- Part: lower rear cover of a floor-cleaning robot, from the wheel covers at y 112 to the tail. Datum is the floor under the robot's middle; y runs rearward.
- Above it: body edge at z 139. A dust box slides out rearward over a steel tongue 160 wide, which ends at y 284 with its lip down to z 134.
- Inside: two castors at x ±192, y 224, each sweeping a 65 radius.
- Behind and below: a mop on an arm hinged at y 204, z 42. It swings up 13 degrees at the foot of a ramp.
- +x flank: a roller brush and its end plate are pulled out sideways, between y 83 and 204, up to z 87.
- Fixings: M4 from below through the chassis, top at z 105, at (±246, 128) and (±118, 252).
- Wet floors, light knocks. 150 a year, with tools under 8,000 dollars.

Vacuum-formed ABS, 3 mm thick, suits a large light cover at this tool price. A lower band 622 mm wide reaches y 340, and a riser inside it ends at z 138, just under the body. Both lean 3 degrees to leave the tool, and the corners are wide enough to clear the swivelling castors.

The lower edge sits at z 45, but from y 200 it rises at 6 degrees, to about z 60 at the tail. That makes room for the mop when it swings up.

On the +x flank a gap is routed to y 208 and z 88. It runs out at the lower edge, so the brush and its plate pass without lifting the robot. The top is opened to 168 mm wide at the tail, 4 mm clear of the tongue on each side. What remains of the top is a flange, under which four bonded bosses meet the chassis.

The part in CadQuery (millimetres):

```python
"""Rear skirt."""

import math
import cadquery as cq

WALL = 3  # every vacuum-formed cover
DRAFT = 3
SKIRT_Z0, LEDGE_Z, SKIRT_Z1, SKIRT_EDGE = 45, 92, 138, 7
RAKE_Y, RAKE = 200, 6  # the rear skirt's lower edge rises over the mop: from this y, degrees
BAND = (311, 340, 900, 165)  # half width, reach, radius of the end, radius of the corners
RISER = (295, 322, 886, 160)
COVER_X = 320
COVER_L = 224
SERVICE_GAP = (80, 208, 88)  # in the +x flank, behind the drive wheel, for the roller brush: from y, to y, height


def slope(degrees):
    return math.tan(math.radians(degrees))


def bow(row, inset=0.0):
    """A skirt's outline at its lower edge: straight flanks, round corners and bowed ends."""
    half, reach, radius, corner = row
    x = half - inset
    end = reach - inset
    y = reach - radius + math.sqrt((radius - inset) ** 2 - x**2)
    return (
        cq.Sketch()
        .segment((x, -y), (x, y))
        .arc((x, y), (0, end), (-x, y))
        .segment((-x, y), (-x, -y))
        .arc((-x, -y), (0, -end), (x, -y))
        .assemble()
        .vertices()
        .fillet(corner - inset)
    )


def tier(row, top, inset):
    """One step of a skirt, with draft and a round top edge."""
    return (
        cq.Workplane("XY", origin=(0, 0, SKIRT_Z0 - 8))
        .placeSketch(bow(row, inset - 8 * slope(DRAFT)))
        .extrude(top - inset - SKIRT_Z0 + 8, taper=DRAFT)
        .faces(">Z")
        .edges()
        .fillet(SKIRT_EDGE - inset)
    )


def skirt_form(inset=0.0):
    return tier(BAND, LEDGE_Z, inset).union(tier(RISER, SKIRT_Z1, inset))


SKIRT_END = COVER_L / 2 + 0.5
# the +x half of what is routed out of a skirt's top, from its open end
SKIRT_OPENING = [(228, 90), (228, 205), (209, 242), (84, 242), (84, 288)]


def symmetric(half):
    """The corners of a face from those of its +x half."""
    return half + [(-x, y) for x, y in reversed(half)]


def service_gap():
    """Seen from the +x side; it runs out at the lower edge."""
    y0, y1, top = SERVICE_GAP
    return (
        cq.Workplane("YZ", origin=(COVER_X, 0, 0))
        .center((y0 + y1) / 2, top / 2 + 10)
        .rect(y1 - y0, top - 20)
        .extrude(-40)
        .edges("|X")
        .fillet(8)
    )


# the skirt's extent seen from the side, with the raked lower edge
extent = (
    cq.Workplane("YZ")
    .polyline(
        [
            (SKIRT_END, SKIRT_Z0),
            (RAKE_Y, SKIRT_Z0),
            (500, SKIRT_Z0 + (500 - RAKE_Y) * slope(RAKE)),
            (500, 200),
            (SKIRT_END, 200),
        ]
    )
    .close()
    .extrude(500, both=True)
)

opening = (
    cq.Workplane("XY", origin=(0, 0, SKIRT_Z1 - 10))
    .polyline(symmetric(SKIRT_OPENING))
    .close()
    .extrude(100)
    .edges("|Z")
    .fillet(8)
)

result = (
    skirt_form()
    .intersect(extent)
    .cut(skirt_form(WALL))
    .cut(opening)
    .cut(service_gap())
)
```
